A worm turns the rotary axis of a machining table. Positions in mm run along its axis from the wheel's centre towards the driving gear.

- Wheel: bronze, 84 teeth, module 3, centres 149.5 apart, lead angle 3.7°; its two flanks are cut for leads of 9.369 and 9.519.
- Sliding the worm up to 5 towards its far end takes up backlash.
- Needle bearing's inner ring: bore 25, from -83 to -53.
- Taper roller bearings: bore 30, 82 to 99 and 107 to 124; nut M30 × 1.5 to 133.
- Gear: bore 22, 134 to 156; key 6 × 6 × 18; M8 end screw.
- It goes in through a 60 bore.
- Load: 9.5 kN thrust, 40 N·m, 1,394 rpm, in oil.
- The shop grinds shafts but not threads.
- 60 a year.

A worm that is hardened after cutting distorts, and then its thread needs grinding, which this shop cannot do. So it is turned from wear steel that comes at 450 HB and is never quenched. The journals are ground, and the flanks are finished last and lapped. It will wear sooner than a case-hardened worm; the 5 mm slide takes up 5 × 0.15 / 9.44 = 0.08 mm.

The thread is 52.5 mm outside, so it passes the 60 mm bore, and 39 at the root. It keeps its full height over 72 mm, so the wheel still meets full thread when the worm has been shifted.

From the thread the shaft steps down to 37, 30 and 22 mm towards the gear, and bearings, nut and gear follow each other on from that end. With its keyway the 22 mm end counts as 18.5, and 40 N·m gives 32 MPa. It stops at 155, 1 mm inside the gear, so that the end screw's washer clamps the gear and not the shaft.

CAD program (CadQuery, mm):

```python
"""Rotary worm."""

import math
import cadquery as cq

COARSE = {2.5: 0.45, 3: 0.5, 4: 0.7, 5: 0.8, 6: 1, 8: 1.25, 10: 1.5, 12: 1.75, 16: 2}


def chamfered(profile):
    """The corners (diameter, z) of a turned section; (diameter, z, size) is a chamfered one."""
    points = []
    for before, here, after in zip(profile[-1:] + profile[:-1], profile, profile[1:] + profile[:1]):
        for other in (before, after) if len(here) > 2 else (None,):
            part = here[2] / math.hypot((other[0] - here[0]) / 2, other[1] - here[1]) if other else 0
            points.append(tuple(here[k] + part * ((other or here)[k] - here[k]) for k in (0, 1)))
    return points


WORM_MODULE, WHEEL_TEETH, LEAD_ANGLE, PRESSURE_ANGLE = 3, 84, 3.7, 20
WORM_CENTRES = 149.5
DUAL_LEAD, WORM_BACKLASH, WORM_SLIDE = 0.15, 0.02, 5  # as set, 33 arc seconds; the slide has 0.08 in hand for wear
WHEEL_PITCH_D = WORM_MODULE * WHEEL_TEETH / math.cos(math.radians(LEAD_ANGLE))
WORM_PITCH_D, WORM_LEAD = 2 * WORM_CENTRES - WHEEL_PITCH_D, math.pi * WHEEL_PITCH_D / WHEEL_TEETH
WHEEL_SLANT = math.atan(math.tan(math.radians(PRESSURE_ANGLE)) / math.cos(math.radians(LEAD_ANGLE)))


def flank_lead(way):
    """Way is 1 for the front flank of the worm's gap, and -1 for its rear flank."""
    return WORM_LEAD - way * DUAL_LEAD / 2


def flank_angle(way):
    return math.acos(math.cos(WHEEL_SLANT) * WORM_LEAD / flank_lead(way))


def flank_z(way, turn, radius):
    """Where a flank lies along the worm, so many turns from the middle towards the gear, if it has no backlash."""
    angle = flank_angle(way)
    tangent = WHEEL_PITCH_D / 2 * math.cos(WHEEL_SLANT) * (math.pi / 2 / WHEEL_TEETH + math.tan(WHEEL_SLANT) - WHEEL_SLANT + angle)
    return turn * flank_lead(way) + way * (tangent - (WORM_CENTRES - radius) * math.sin(angle)) / math.cos(angle)


SEAT = 110  # the face that the housing of the taper roller bearings is screwed to
TEETH_Z = (SEAT + 28, SEAT + 28 + 18)
WORM_TIP_D, WORM_ROOT_D, WORM_NECK_D, WORM_HALF, WORM_TURNS = 52.5, 39, 37, 40, 5
JOURNAL_D, WORM_END_D, NEEDLE_Z = 30, 22, (-80, -60)
NEEDLE_PLAY = 0.06  # clearance C4 of ISO 5753: both rings are held by press fits, and the worm must still slide in them
NEEDLE_RING, NEEDLE_RING_END = (25, JOURNAL_D - NEEDLE_PLAY, 30), NEEDLE_Z[1] + WORM_SLIDE + 2  # inner ring IR 25 x 30 x 30
NEEDLE_SEAT_D, NEEDLE_SEAT_Z = NEEDLE_RING[0] + 0.02, (NEEDLE_RING_END - NEEDLE_RING[2], NEEDLE_RING_END)
TAPER_Z = (-28, -3)
HUB_Z = 24  # the worm gear's hub begins so far beyond the seat, towards the gear
WORM_KEY = (6, 18, 3.5)  # DIN 6885 A: width, length, depth in the shaft
WORM_END_Z = TEETH_Z[1] - 1
END_THREAD = (8, 15)  # major diameter, length of thread


def worm_profile():
    s, end = SEAT, WORM_END_Z
    return [(0, end), (0, NEEDLE_SEAT_Z[0]), (NEEDLE_SEAT_D, NEEDLE_SEAT_Z[0], 1), (NEEDLE_SEAT_D, NEEDLE_SEAT_Z[1]), (WORM_NECK_D, NEEDLE_SEAT_Z[1], 0.5), (WORM_NECK_D, -WORM_HALF),
            (WORM_TIP_D, -WORM_HALF + 4), (WORM_TIP_D, WORM_HALF - 4), (WORM_NECK_D, WORM_HALF), (WORM_NECK_D, s + TAPER_Z[0], 0.5), (JOURNAL_D, s + TAPER_Z[0]),
            (JOURNAL_D, s + 9), (27.6, s + 9), (27.6, s + 12), (JOURNAL_D, s + 12), (JOURNAL_D, s + HUB_Z, 1), (WORM_END_D, s + HUB_Z), (WORM_END_D, end, 0.5)]


def gap_side(way, turn, diameter):
    return flank_z(way, turn, diameter / 2) + way * WORM_BACKLASH / 2


def gap_section(turn):
    corners = ((WORM_ROOT_D, -1), (WORM_TIP_D + 2, -1), (WORM_TIP_D + 2, 1), (WORM_ROOT_D, 1))
    return [(d / 2, gap_side(way, turn, d)) for d, way in corners]


def worm():
    shaft = (
        cq.Workplane("XZ")
        .polyline([(d / 2, z) for d, z in chamfered(worm_profile())])
        .close()
        .revolve(360, (0, 0, 0), (0, 1, 0))
    )

    for n in range(-WORM_TURNS, WORM_TURNS):
        helix = cq.Wire.makeHelix(WORM_LEAD, WORM_LEAD, WORM_PITCH_D / 2, cq.Vector(0, 0, n * WORM_LEAD))
        gap = (
            cq.Workplane("XZ")
            .polyline(gap_section(n))
            .close()
            .polyline(gap_section(n + 1))
            .close()
            .sweep(helix, multisection=True, isFrenet=True)
        )
        shaft = shaft.cut(gap)

    key_z = (SEAT + HUB_Z + WORM_END_Z) / 2
    keyway = (
        cq.Workplane("YZ", origin=(WORM_END_D / 2 - WORM_KEY[2], 0, key_z))
        .slot2D(WORM_KEY[1], WORM_KEY[0], 90)
        .extrude(WORM_KEY[0])
    )
    shaft = shaft.cut(keyway)

    size, thread = END_THREAD
    pitch = COARSE[size]
    end_face = cq.Workplane("XY", origin=(0, 0, WORM_END_Z))
    core = end_face.circle((size - pitch) / 2).extrude(-(thread + math.ceil(2 * pitch)))
    major = cq.Workplane("XY", origin=(0, 0, WORM_END_Z)).circle(size / 2).extrude(-thread)
    return shaft.cut(core).cut(major)


result = worm()
```
